The last gear of a welding robot's wrist turns the tool flange, and the torch cable passes through it: keep 44 mm clear. Datum: the rear face of the main bearing, plus toward the tool.

- Bearing: 60 × 90 × 13 mm crossed roller, from 0 to 13. Gear and flange together must clamp its inner ring.
- Flange: rear spigot ends at 10. Seven M3 screws on a 52 mm circle, at 45° steps with one place empty, reach back to 3.
- Pinion: 16 teeth, module 0.8, 20°, 44.8 mm between axes, from −15 to −2.
- Room for the teeth: 81 mm bore, −15 to 0.
- Seal behind: runs on 50 mm, from −22 to −15; the housing closes in at −22.

Rated torque is 11 N m, peak 22 N m. Play must stay small and even all round. It runs in grease, 1,000 a year.

Even play needs a round gear, so nothing may distort it after the teeth are cut. I turn it from 42CrMo4 bar already tempered to 32 HRC, tap it, and hob it last, located on its 60 mm bearing seat.

The centre distance asks for 2 × 44.8 / 0.8 − 16 = 96 teeth. They are 10 mm wide and lie inside the pinion's length. Peak tooth force is 22 / 0.0384 = 573 N, or about 160 MPa at the root, which this steel carries unhardened. The flanks are the closer test: the peak presses them to about 950 MPa, the rated 11 N m to 670. Steel of 32 HRC bears some 780 MPa without end, so unhardened flanks carry the rated torque, but 22 N m only in short peaks: repeated without limit, it would pit them and the play would grow.

A 70 mm shoulder backs the bearing's inner ring. The teeth's root circle is 74.8 mm, so the hob runs out above the shoulder. The front end stops 0.2 mm short of the flange's spigot: the screws then pull on the bearing ring and not on a closed joint.

The wall between the 44 mm bore and the 60 mm seat is 8 mm, with the M3 threads in its middle. A 50 mm tail carries the seal. A rear edge broken by only 0.4 mm would leave 49.2 mm to meet a lip which, when free, is at least 1 mm smaller than the shaft, and could cut it as the gear goes in. So this end tapers to 46.5 mm over its last 3 mm; the lip runs farther forward.

The part in build123d (millimetres):

```python
"""J6 ring gear; J6 is the tool flange's axis. z points toward the tool, and the brief's datum, the bearing's rear face, lies at z = 83."""

import math
from collections import namedtuple
from build123d import *

ORIGIN = (0, 0)
LEAD_IN = 0.5
PITCH = {3: 0.5, 4: 0.7, 5: 0.8, 6: 1, 8: 1.25, 10: 1.5, 12: 1.75, 14: 2, 16: 2}
SPUR_M = 0.8
RING_Z = 96
J6_BEARING_X = 83
J6_BORE = 44


def point(axis, level, u=0, v=0):
    return Vector({"X": (level, u, v), "Y": (u, level, v), "Z": (u, v, level)}[axis[-1]])


def sign(way):
    return -1 if way[0] == "-" else 1


def polar(r, angle, at=ORIGIN):
    return at[0] + r * math.cos(math.radians(angle)), at[1] + r * math.sin(math.radians(angle))


def ring(d, count, start=0, at=ORIGIN):
    return [polar(d / 2, start + k * 360 / count, at) for k in range(count)]


def grown(outline, by):
    return [(u, v, r + by) for u, v, r in outline]


def arcs(outline):
    """Start, middle and end of each arc of an outline, and the angle that it turns."""
    ways = [math.degrees(math.atan2(b[1] - a[1], b[0] - a[0]) - math.acos((a[2] - b[2]) / math.dist(a[:2], b[:2]))) for a, b in zip(outline, outline[1:] + outline[:1])]
    found = []
    for (u, v, r), start, end in zip(outline, ways[-1:] + ways[:-1], ways):
        turn = (end - start) % 360 if r >= 0 else -((start - end) % 360)
        found.append((*(polar(r, start + turn * f, (u, v)) for f in (0, 0.5, 1)), turn))
    return found


def wire(axis, level, outline):
    if len(outline) == 1:
        return Wire([Edge.make_circle(outline[0][2], Plane(point(axis, level, *outline[0][:2]), z_dir=point(axis, 1)))])
    spots, edges = [[point(axis, level, *p) for p in arc[:3]] for arc in arcs(outline)], []
    for arc, following in zip(spots, spots[1:] + spots[:1]):
        if (arc[0] - arc[2]).length > 1e-6:
            edges.append(Edge.make_three_point_arc(*arc))
        edges.append(Edge.make_line(arc[2], following[0]))
    return Wire(edges)


def edges_at(solid, axis, level):
    return [e for e in solid.edges() if all(abs((e @ t).dot(point(axis, 1)) - level) < 1e-3 for t in (0, 0.4, 1))]


def slab(axis, outline, start, end, draft=0, edge=0):
    """An outline extruded from one level to another, narrowing by the draft, with its far edge rounded."""
    if draft:
        solid = Solid.make_loft([wire(axis, start, outline), wire(axis, end, grown(outline, -abs(end - start) * math.tan(math.radians(draft))))], ruled=True)
    else:
        solid = Solid.extrude(Face(wire(axis, start, outline)), point(axis, end - start))
    return solid.fillet(edge, edges_at(solid, axis, end)) if edge else solid


def section(profile):
    """The half section (diameter, z) of a turned piece."""
    return Face(Wire.make_polygon([(d / 2, 0, z) for d, z in profile]))


Cut = namedtuple("Cut", "kind name way level places size depth")


def tapped(name, way, level, places, m, depth, through=False):
    return Cut("tap through" if through else "tap", name, way, level, places, m, depth)


def oblong_ends(places, d):
    return [(*at, d / 2) for at in places]


def tap_drill(m):
    return round(m - PITCH[m], 1)


def spot(way, level, at=ORIGIN):
    """The place of a screw, shaft or unit whose own z points along way."""
    return Plane(point(way, level, *at), x_dir=point(way, 0, 1), z_dir=point(way, sign(way))).location


def hollow(cut):
    """What one machined feature takes away."""
    if cut.kind == "step":
        return [Solid.revolve(section([(cut.size, 0), (400, 0), (400, -cut.depth), (cut.size, -cut.depth)]), 360, Axis.Z).moved(spot(cut.way, cut.level))]
    if cut.kind in ("face", "slit"):
        return [slab(cut.way, cut.places, cut.level, cut.level - sign(cut.way) * cut.depth)]
    if cut.kind == "keyway":
        return [slab(cut.way, oblong_ends(cut.places, cut.size), cut.level, cut.level - sign(cut.way) * cut.depth)]
    if cut.kind == "track":
        inner, outer = cut.size
        return [Solid.revolve(section([(inner, 0), (outer, 0), (outer, -cut.depth), (inner, -cut.depth)]), 360, Axis.Z).moved(spot(cut.way, cut.level))]
    d, low = cut.size, -cut.depth
    side = [(d, 0), (d, low), (0, low)]
    if cut.kind == "seat":
        side = [(d + 2 * LEAD_IN, 0), (d, -LEAD_IN), *side[1:]]
    if cut.kind == "blind drill":
        side[2] = (0, low - 0.3 * d)
    if cut.kind in ("tap", "blind ream"):
        core, end = (tap_drill(d), low - 2 * PITCH[d]) if cut.kind == "tap" else (d - 0.2, low - 1)
        side = [*side[:2], (core, low), (core, end), (0, end - core / 2 * math.tan(math.radians(20)))]
    tool = Solid.revolve(section([(0, 0), *side]), 360, Axis.Z)
    return [tool.moved(spot(cut.way, cut.level, at)) for at in cut.places]


def machine(cuts):
    add([solid for cut in cuts for solid in hollow(cut)], mode=Mode.SUBTRACT)


Turned = namedtuple("Turned", "outside inside edge root", defaults=((), 0.4, 0))


def root_chamfer(root, start, end):
    """Only a wide waist has its roots chamfered."""
    return root if end - start > 4 * root else 0


def contour(steps, edge, inside=False, root=0):
    """The points (diameter, z) of a row of steps."""
    points, way = [], -1 if inside else 1
    for k, (d, start, end) in enumerate(steps):
        proud = [not 0 <= j < len(steps) or way * (d - steps[j][0]) > 0 for j in (k - 1, k + 1)]
        if not any(proud) and root_chamfer(root, start, end):
            points += [(d + 2 * root, start), (d, start + root), (d, end - root), (d + 2 * root, end)]
            continue
        points += [(d - 2 * way * edge, start), (d, start + edge)] if proud[0] else [(d, start)]
        points += [(d, end - edge), (d - 2 * way * edge, end)] if proud[1] else [(d, end)]
    return points


def half_section(shape):
    outside = contour(shape.outside, shape.edge, root=shape.root)
    inside = contour(shape.inside, shape.edge, True) if shape.inside else [(0, outside[0][1]), (0, outside[-1][1])]
    return section(outside + inside[::-1])


RING_CLOCK, RING_END = 180 / RING_Z, 92.8  # 0.2 short of the flange, so that the two clamp the bearing's inner ring
RING_GEAR = Turned([(50, 61.5, 70), (SPUR_M * (RING_Z + 2), 70, 80), (70, 80, J6_BEARING_X), (60, J6_BEARING_X, RING_END)], [(J6_BORE, 61.5, RING_END)])
RING_GEAR_CUTS = [tapped("flange", "+Z", RING_END, ring(52, 8, 22.5 - RING_CLOCK)[1:], 3, 8)]
TAIL_TAPER = [(43, 58.5), (53.5, 58.5), (53.5, 67.5)]  # turned off the tail, to spare the seal's lip: leaves 46.5 at the end and 50 from 3 mm on


def flank(module, teeth, backlash):
    """Radius and half angle of an involute tooth at its root, where the involute begins, midway and at its tip."""
    pitch = module * teeth / 2
    base, root, tip = pitch * math.cos(math.radians(20)), pitch - 1.25 * module, pitch + module
    involute = lambda r: math.tan(math.acos(min(base / r, 1))) - math.acos(min(base / r, 1))
    start = max(base, root + 0.2 * module)
    return [(r, math.degrees((math.pi * module / 2 - backlash) / (2 * pitch) + involute(pitch) - involute(r))) for r in (root, start, (start + tip) / 2, tip)]


BACKLASH = 0.025


def tooth_gaps(teeth, start, end):
    left, right = ([Vector(*polar(r, s * (180 / teeth - half)), start) for r, half in flank(SPUR_M, teeth, BACKLASH)] for s in (1, -1))
    beyond = Vector(SPUR_M * (teeth / 2 + 2), 0, start)
    gap = Wire([Edge.make_three_point_arc(*left[1:]), *Wire.make_polygon([left[3], beyond, right[3]], close=False).edges(), Edge.make_three_point_arc(*right[:0:-1]), *Wire.make_polygon([right[1], right[0], left[0], left[1]], close=False).edges()])
    with PolarLocations(0, teeth, 180 / teeth):
        add(Solid.extrude(Face(gap), (0, 0, end - start)), mode=Mode.SUBTRACT)


with BuildPart() as gear:
    revolve(half_section(RING_GEAR), Axis.Z)
    revolve(section(TAIL_TAPER), Axis.Z, mode=Mode.SUBTRACT)
    tooth_gaps(RING_Z, *RING_GEAR.outside[1][1:])
    machine(RING_GEAR_CUTS)

result = gear.part
```
